- Main foot of a desktop robot arm: it lies on the table, front to back, under the arm's column.
- Datum: column axis at x = y = 0, x forward, table at z = 0.
- A round base plate, 140 mm across, rests on it at z = 20. It has M5 threads at (±40, ±10), open downward.
- Countersunk M4 heads, 9 mm across, lie in the plate's underside at (±20.5, ±13.5). A driver must reach them with the beam in place.
- Two 4 mm bench screws pass down through the plate at (±59, 0).
- Two cross legs, 20 mm high, lie beside it at x = 10 to 30, from y = ±20 out to y = ±208.
- The arm with stand and payload weighs 5 kg; its centre of mass moves up to 167 mm out from the column's axis, at up to 95° to each side of forward. Without payload, at 4.5 kg, it moves up to 127 mm out, at up to 150° to each side.
- The desk allows 500 mm front to back.
- Dry classrooms; 150 a year.

The beam has to fill the 40 mm between the legs, stand 20 mm high, and reach past the centre of mass at both ends. Slotted 40 x 20 profile in 6063-T6 has exactly that section, so the work is sawing and drilling.

It runs 265 mm forward, 98 mm past the loaded arm's centre of mass. Behind it runs 181 mm. The total is 446 mm, inside the desk's 500.

The turned arm tips over the line from a leg's end to the beam's end. In front that line passes 180 mm from the column's axis, 13 mm past the loaded arm's centre of mass. Behind, it passes 140 mm away, 13 mm past the empty arm's centre of mass and 11 mm past the loaded arm's when turned 95°. With a rear end 30 mm shorter, at 151 mm, it would pass only 127 mm away, just where the empty arm's lies when turned 139°, and leave no margin. The stop box stands loose on the table, in the way of the beam's rear end; its designer is asked to set it 70 mm further to the left, clear of the beam.

Four M5 bolts come from below, in line with the slots. Their 9 mm counterbores are 6.5 mm deep, half a millimetre below the slot's floor, so the heads get a flat seat and stay clear of the table.

Four through holes of 9.5 mm let the 9 mm screw heads and a driver past. They cut into the slots, but the base plate lies over that weakened length. Two holes of 5.5 mm pass the bench screws.

The part in FreeCAD (millimetres):

```python
"""Beam."""

import FreeCAD as App
import Part
from FreeCAD import Vector

PROFILE, PROFILE_R, PROFILE_CORE = 20, 1.5, 4.2
SLOT_MOUTH, SLOT_LIP, SLOT_WIDTH, SLOT_DEPTH, SLOT_FLOOR = 6, 2, 11, 6, 5.8
BEAM_BACK = 181  # the turned arm tips over the line from this end to a leg's end
BEAM_LENGTH = 446
BEAM_BOLT_X = 40
BOLT_SINK_D = 9
BOLT_SINK = 6.5
FOOT_WAY_D = 9.5  # the column's screws come out through the beam
BENCH_X = 59
END_HOLE_X = 20.5
END_HOLE_Y = 13.5
CLEAR = {3: 3.4, 4: 4.5, 5: 5.5}


def four(x, y):
    return [(x, y), (-x, y), (-x, -y), (x, -y)]


END_HOLES = four(END_HOLE_X, END_HOLE_Y)
BEAM_BOLTS = four(BEAM_BOLT_X, PROFILE / 2)
BENCH_WAYS = [(-BENCH_X, 0), (BENCH_X, 0)]


def slot_outlines(cells):
    """Corner points of the T-slots of a profile that is so many squares wide."""
    half, slope = PROFILE / 2, (SLOT_WIDTH - SLOT_FLOOR) / 2
    side = [(SLOT_MOUTH / 2, half), (SLOT_MOUTH / 2, half - SLOT_LIP), (SLOT_WIDTH / 2, half - SLOT_LIP), (SLOT_WIDTH / 2, half - SLOT_DEPTH + slope), (SLOT_FLOOR / 2, half - SLOT_DEPTH)]
    slot = side + [(-x, y) for x, y in reversed(side)]
    middles = cell_middles(cells)
    return [*([(m + x, s * y) for x, y in slot] for m in middles for s in (1, -1)), [(middles[0] - y, x) for x, y in slot], [(middles[-1] + y, x) for x, y in slot]]


def cell_middles(cells):
    return [(k - (cells - 1) / 2) * PROFILE for k in range(cells)]


def prism(points, start, length):
    """Bar along X with the given corner points across the beam."""
    corners = [Vector(start, y, PROFILE / 2 + z) for y, z in points]
    return Part.Face(Part.makePolygon(corners + corners[:1])).extrude(Vector(length, 0, 0))


def profile_bar(cells, start, length):
    width = cells * PROFILE
    bar = Part.makeBox(length, width, PROFILE, Vector(start, -width / 2, 0))
    bar = bar.makeFillet(PROFILE_R, [e for e in bar.Edges if abs(e.Length - length) < 1e-6])
    for slot in slot_outlines(cells):
        bar = bar.cut(prism(slot, start, length))
    for m in cell_middles(cells):
        bar = bar.cut(Part.makeCylinder(PROFILE_CORE / 2, length, Vector(start, m, PROFILE / 2), Vector(1, 0, 0)))
    if cells == 2:  # hollow between the two cores
        hollow = [(2.4, 8), (-2.4, 8), (-2.4, 5.4), (-4.4, 3.4), (-4.4, -3.4), (-2.4, -5.4), (-2.4, -8), (2.4, -8), (2.4, -5.4), (4.4, -3.4), (4.4, 3.4), (2.4, 5.4)]
        bar = bar.cut(prism(hollow, start, length))
    return bar


cells = 2
start = -BEAM_BACK
length = BEAM_LENGTH
bolts = BEAM_BOLTS
ways = END_HOLES
bench = BENCH_WAYS

bar = profile_bar(cells, start, length)
for x, y in bolts:
    bar = bar.cut(Part.makeCylinder(CLEAR[5] / 2, PROFILE, Vector(x, y, 0)))
    bar = bar.cut(Part.makeCylinder(BOLT_SINK_D / 2, BOLT_SINK, Vector(x, y, 0)))
for x, y in ways:
    bar = bar.cut(Part.makeCylinder(FOOT_WAY_D / 2, PROFILE, Vector(x, y, 0)))
for x, y in bench:  # two screws go through base plate and beam into the bench
    bar = bar.cut(Part.makeCylinder(CLEAR[5] / 2, PROFILE, Vector(x, y, 0)))

result = bar.removeSplitter()
Part.show(result)
```
